A gripper's jaw straddles the housing and carries the customer's finger. 300 a year. Datum: the axis of its shaft, x forward, z outward, y along the shaft.

- Shaft squares of 14.96 mm, from y = 31.35 to 43.2 on both sides
- Separate caps, y 32 to 43, close the rear half of each square; two M4 screws each at z ±14
- Thrust washers: outer faces at y ±31.85
- End discs 38.5 mm across and 2 thick, from y = 43.2, on both sides; one has a flag bent over the hub, 22 mm from the axis
- Housing nose: 63 mm wide, its corners rounded 4 mm, to x = 39 and z = 24; the jaw swings outward 90° past it
- Finger: channel 32 mm wide, seat in the plane z = 0, M8 screws from outside at x = 73 and 98
- Moment 88 N m, at most 136 N m, from a grip 120 mm ahead; forward pull 1,200 N
- Light; coolant and chips
- Overall width at most 100 mm

The jaw must be stiff and light, so it is milled from 7075-T6.

It is a fork 90 wide with a 64 gap, which leaves 0.15 mm to each washer. The nose's corner is √(39² + 24²) = 45.8 mm from the shaft; the bridge starts at 53, so the jaw swings past with at least 5 mm to spare, even at the bridge's rounded corners.

The tang is 32 wide, 20 thick and 39 long, with two 9 mm holes counterbored 15 so that the M8 heads sink in.

Each leg takes the front half of the shaft's square and stops 0.2 short of the axis, so the cap screws can draw tight. Beside each disc the leg is cut back to y = 43, with a hollow of 22 mm radius; a straight step at x = 15 would foul the disc.

The legs are weakest at the knee, x = 35. The worst grip puts 1,133 N × 85 mm = 96 N m on two sections of 13 x 20, about 55 MPa.

The model, in OpenSCAD:

```openscad
// Upper jaw. Here x runs backward from the shaft's axis, so the jaw points toward -x.

$fn = 96;

EPS = 0.01;
FIT = 0.04;  // slip fit, taken off the shaft
LEAD = 0.5;  // lead-in chamfer
SQUARE = 15;
FORK_W = 90;
FORK_GAP = 64;  // 0.3 of play over the thrust washers
HUB_R = 20;
HUB_Y = 43;
THROAT_X = -53;
THROAT_R = 6;
SHOULDER_X = -69;
TANG_R = 5.5;
TIP_X = -108;
TANG_W = 32;
KNEE_X = -35;
KNEE_R = 3.5;
STEP_X = -15;
RELIEF_R = 22;
UPPER_RELIEFS = [-1, 1];
FINGER_X = [-73, -98];  // finger seat: 2 x M8 at 25
FINGER_CLEAR = 9;
FINGER_SINK_D = 15;
FINGER_SINK = 9;
SPLIT = 0.2;  // half of the gap that the cap screws draw on
NOTCH_X = (SQUARE - FIT) / 2;
HUB_MID_Y = (FORK_GAP / 2 + HUB_Y) / 2;
CAP_M = 4;
CAP_CORE = 3.3;
CAP_SCREW_Z = 14;
CAP_TAP = 14;
CAP_DRILL = 17;

// A hole down from z = 0.
module hole(d, depth) {
    translate([0, 0, -depth]) cylinder(h = depth + EPS, d = d);
}

// A hole with a chamfered mouth.
module seat(d, depth, lead) {
    hole(d, depth);
    translate([0, 0, -lead])
        cylinder(h = lead + EPS, r1 = d / 2, r2 = d / 2 + lead + EPS);
}

module tapped(m, core, depth, drilled) {
    seat(m, depth, 0.05 * m);
    hole(core, drilled);
}

module throat() {
    offset(r = THROAT_R) offset(delta = -THROAT_R)
        translate([THROAT_X, -FORK_GAP / 2])
            square([THROAT_R - THROAT_X, FORK_GAP]);
    // leads over the thrust washers
    polygon([
        [-SPLIT - LEAD, -FORK_GAP / 2],
        [-SPLIT + LEAD, -FORK_GAP / 2 - 2 * LEAD],
        [-SPLIT + LEAD, FORK_GAP / 2 + 2 * LEAD],
        [-SPLIT - LEAD, FORK_GAP / 2]
    ]);
}

module jaw_plan() {
    difference() {
        offset(r = -TANG_R) offset(delta = TANG_R)
            polygon([
                [-SPLIT, -FORK_W / 2],
                [-SPLIT, FORK_W / 2],
                [SHOULDER_X, FORK_W / 2],
                [SHOULDER_X, TANG_W / 2],
                [TIP_X, TANG_W / 2],
                [TIP_X, -TANG_W / 2],
                [SHOULDER_X, -TANG_W / 2],
                [SHOULDER_X, -FORK_W / 2]
            ]);
        throat();
    }
}

module side_view() {
    difference() {
        offset(r = -KNEE_R) offset(delta = KNEE_R)
            polygon([
                [0, HUB_R],
                [TIP_X, HUB_R],
                [TIP_X, 0],
                [KNEE_X, 0],
                [STEP_X, -HUB_R],
                [0, -HUB_R]
            ]);
        square([2 * NOTCH_X, SQUARE], center = true);  // takes half of the shaft's square
    }
}

module hub_relief(side) {
    depth = FORK_W / 2 - HUB_Y + EPS;
    translate([0, side * (HUB_Y + depth / 2), 0])
        rotate([90, 0, 0])
            linear_extrude(depth, center = true) {
                square([-2 * STEP_X, 3 * HUB_R], center = true);
                circle(RELIEF_R);
            }
}

difference() {
    intersection() {
        linear_extrude(2 * HUB_R, center = true) jaw_plan();
        rotate([90, 0, 0])
            linear_extrude(2 * FORK_W, center = true) side_view();
    }

    for (side = UPPER_RELIEFS) hub_relief(side);

    for (x = FINGER_X)
        translate([x, 0, HUB_R]) {
            seat(FINGER_SINK_D, FINGER_SINK, 0.2);
            hole(FINGER_CLEAR, 2 * HUB_R);
        }

    translate([-SPLIT, 0, 0])
        rotate([90, 0, 90])
            for (y = [-HUB_MID_Y, HUB_MID_Y]) {
                for (z = [-CAP_SCREW_Z, CAP_SCREW_Z])
                    translate([y, z, 0])
                        tapped(CAP_M, CAP_CORE, CAP_TAP, CAP_DRILL);
                translate([y, -CAP_SCREW_Z, 0])
                    hole(CAP_CORE, -KNEE_X - 10);  // the inner holes run out in the slope
            }
}
```
